Grippers bolt to the last piece of a robot arm. Design that piece. It closes the hollow tool body and carries a small circuit board inside.

- Tool side: ISO 9409-1-50-4-M6, its pin hole at 0°
- Tool body: 89 outside, bore 74 with a tapered mouth; eight M3 threads on an 81 circle, the first at 22.5°
- A 3 mm dowel stands 2 proud of the body's face at 0°, radius 40.5, and must fix the angle
- Board: 58 across, underside 3 mm inside the body's face, on three M3 standoffs 6 long at radius 22, at 60°, 180° and 300°
- Centre: a cable way for users, shut by an M12 × 1 plug with a head 17 × 2, which may not stand above the recess's floor
- Load: 7 kg, 100 mm off the face; 35 N m of twist at peak
- IP54; 500 a year

Threads that users work again and again, and a standard face with close fits, call for solid metal. I turn and mill it from 6061-T6 and anodise it.

A register of 73.96 centres it in the body. An O-ring of 1.5 cord sits there in a groove that leaves it 1.15 to the bore, so it is squeezed by 23%. It lies inside the circle of screws and dowel, so their holes need no seal.

The inner pocket, 68 across, goes 3 mm below the body's face. That gives the board its height and leaves 12.5 mm to the tool face. The M6 holes are threaded 8 deep and drilled 11 with a flat-bottomed drill, so they stay blind with 1.5 mm left. A common drill won't do: its 118° point is itself 1.5 mm long and would reach the pocket.

Eight M3 screws carry the twist by friction: 35 / 0.0405 / 8 / 0.15 = 720 N of clamping each. The dowel enters a radial slot 3.04 wide, which fixes the angle and leaves centring to the register.

An 18 mm counterbore, 2 deep, sinks the plug's head flush.

The model, in build123d:

```python
"""Tool plate. Tool face to ISO 9409-1-50-4-M6, with a tapped and plugged hole in the middle as a cable way.
z = 0 is the tool body's far end; the body's face, on which the plate sits, is at z = -58, and the tool face looks down at z = -73.5."""

from math import cos, radians, sin
from build123d import *

SLIP = 0.04
LEAD = 0.5  # lead-in chamfer
HOLE_BREAK = 0.3
TAP_DRILL = {3: 2.5, 4: 3.3, 6: 5}
CLEAR = {3: 3.4, 4: 4.5, 8: 9}
COUNTERBORE = {3: 6, 4: 8}
DOWEL_D = 3
DOWEL_PROUD = 2
DOWEL_FLOAT = 0.5
DOWEL_SLOT_W, DOWEL_SLOT_DEPTH = DOWEL_D + SLIP, DOWEL_PROUD + DOWEL_FLOAT
GROOVE_W = 2
GROOVE_DEPTH = 1.15
POST_ANGLES = (60, 180, 300)
TOOL_D = 89
TOOL_BODY_L = 58
TOOL_RIM_T = 9
ISO_SPIGOT_D, ISO_SPIGOT_H, ISO_RECESS_D, ISO_RECESS_DEPTH, ISO_PCD, ISO_THREAD, ISO_PIN_D, ISO_PIN_DEPTH = 63, 6.5, 31.5, 6, 50, 8, 6, 7
TOOL_BORE, TOOL_PCD, TOOL_SCREWS, TOOL_REGISTER, TOOL_POCKET_D, TOOL_POCKET, TOOL_HOLE = 74, 81, 8, 6, 68, 3, 12
TOOL_GROOVE_Z = 2.5
TOOL_PLUG_HEAD = 17
TOOL_PLUG_SINK = 2
TOOL_POST_R = 22
UP = (Align.CENTER, Align.CENTER, Align.MIN)
DOWN = (Align.CENTER, Align.CENTER, Align.MAX)


def outline(corners):
    """(radius, z) points of a turned profile from (diameter, z) corners; a third number chamfers that corner."""
    points = [Vector(d / 2, z) for d, z, *_ in corners]
    out = []
    for k, (here, corner) in enumerate(zip(points, corners)):
        sides = (points[k - 1], points[(k + 1) % len(points)])
        out += [here + (side - here).normalized() * corner[2] for side in sides] if len(corner) > 2 else [here]
    return [(round(p.X, 4), round(p.Y, 4)) for p in out]


def turned(corners):
    """Half section of a turned shape, for revolving about Z."""
    return Plane.XZ * Face(Wire.make_polygon(outline(corners)))


def ring_of(r, angles, z=0):
    return [Pos(r * cos(radians(a)), r * sin(radians(a)), z) for a in angles]


def between(count):
    """Even angles, half a step off +x."""
    return [(k + 0.5) * 360 / count for k in range(count)]


def blind_thread(d, depth):
    """A tapped hole below each current place, drilled three pitches deeper."""
    Cylinder(d / 2, depth, align=DOWN, mode=Mode.SUBTRACT)
    Cylinder(TAP_DRILL[d] / 2, depth + 3 * (d - TAP_DRILL[d]), align=DOWN, mode=Mode.SUBTRACT)


def dowel_slot(place, inward):
    """A blind slot below place. It runs along the radius, so that only its flanks meet the dowel."""
    with BuildSketch(Plane(place)) as slot:
        with Locations(((DOWEL_FLOAT - inward) / 2, 0)):
            SlotCenterToCenter(DOWEL_FLOAT + inward, DOWEL_SLOT_W)
    extrude(slot.sketch, -DOWEL_SLOT_DEPTH, mode=Mode.SUBTRACT)


TOOL_RIM_Z = -TOOL_BODY_L - TOOL_RIM_T
TOOL_FACE_Z = TOOL_RIM_Z - ISO_SPIGOT_H
TOOL_FLOOR_Z = -TOOL_BODY_L - TOOL_POCKET
TOOL_SCREW_Z = -TOOL_BODY_L - 5
TOOL_PLUG_Z = TOOL_FACE_Z + ISO_RECESS_DEPTH + TOOL_PLUG_SINK
TOOL_GROOVE_D = TOOL_BORE - 2 * GROOVE_DEPTH
TOOL_DOWEL = Pos(TOOL_PCD / 2, 0, -TOOL_BODY_L)  # sets the angle of the tool face's pin hole to the tool body


def tool_plate_corners():
    register, top, recess = TOOL_BORE - SLIP, TOOL_REGISTER - TOOL_BODY_L, TOOL_FACE_Z + ISO_RECESS_DEPTH
    return [(ISO_RECESS_D, TOOL_FACE_Z, LEAD), (ISO_SPIGOT_D - 0.02, TOOL_FACE_Z, LEAD), (ISO_SPIGOT_D - 0.02, TOOL_RIM_Z), (TOOL_D, TOOL_RIM_Z, 1), (TOOL_D, -TOOL_BODY_L, LEAD),
            (register, -TOOL_BODY_L), (register, top, LEAD), (TOOL_POCKET_D, top, LEAD), (TOOL_POCKET_D, TOOL_FLOOR_Z), (TOOL_HOLE, TOOL_FLOOR_Z), (TOOL_HOLE, TOOL_PLUG_Z),
            (TOOL_PLUG_HEAD + 1, TOOL_PLUG_Z), (TOOL_PLUG_HEAD + 1, recess, 0.3), (ISO_RECESS_D, recess)]


def tool_plate_mouths():
    """Diameter and places of the holes that open to the outside: tool threads, pin hole and counterbores."""
    return [(6, ring_of(ISO_PCD / 2, between(4), TOOL_FACE_Z)), (ISO_PIN_D, ring_of(ISO_PCD / 2, [0], TOOL_FACE_Z)), (COUNTERBORE[3], ring_of(TOOL_PCD / 2, between(TOOL_SCREWS), TOOL_RIM_Z))]


def lathe_part(corners):
    with BuildPart() as part:
        revolve(turned(corners), Axis.Z)
    return part.part


def sleeve(bore, d, length, z=0):
    return lathe_part([(bore, z), (d, z), (d, z + length), (bore, z + length)])


with BuildPart() as plate:
    revolve(turned(tool_plate_corners()), Axis.Z)
    add(sleeve(TOOL_GROOVE_D, TOOL_BORE, GROOVE_W, TOOL_GROOVE_Z - TOOL_BODY_L), mode=Mode.SUBTRACT)
    with Locations([place * Rot(180, 0, 0) for place in ring_of(ISO_PCD / 2, between(4), TOOL_FACE_Z)]):
        blind_thread(6, ISO_THREAD)
    with Locations((ISO_PCD / 2, 0, TOOL_FACE_Z)):
        Cylinder(ISO_PIN_D / 2, ISO_PIN_DEPTH, align=UP, mode=Mode.SUBTRACT)
    with Locations(ring_of(TOOL_PCD / 2, between(TOOL_SCREWS), TOOL_SCREW_Z)):
        Cylinder(CLEAR[3] / 2, -TOOL_BODY_L - TOOL_SCREW_Z, align=UP, mode=Mode.SUBTRACT)
        Cylinder(COUNTERBORE[3] / 2, TOOL_RIM_T, align=DOWN, mode=Mode.SUBTRACT)
    for d, mouths in tool_plate_mouths():
        with Locations(mouths):
            Cone(d / 2 + HOLE_BREAK, 0, d / 2 + HOLE_BREAK, align=UP, mode=Mode.SUBTRACT)
    with Locations(ring_of(TOOL_POST_R, POST_ANGLES, TOOL_FLOOR_Z)):
        blind_thread(3, 7.5)
    dowel_slot(TOOL_DOWEL, DOWEL_FLOAT)

result = plate.part
```
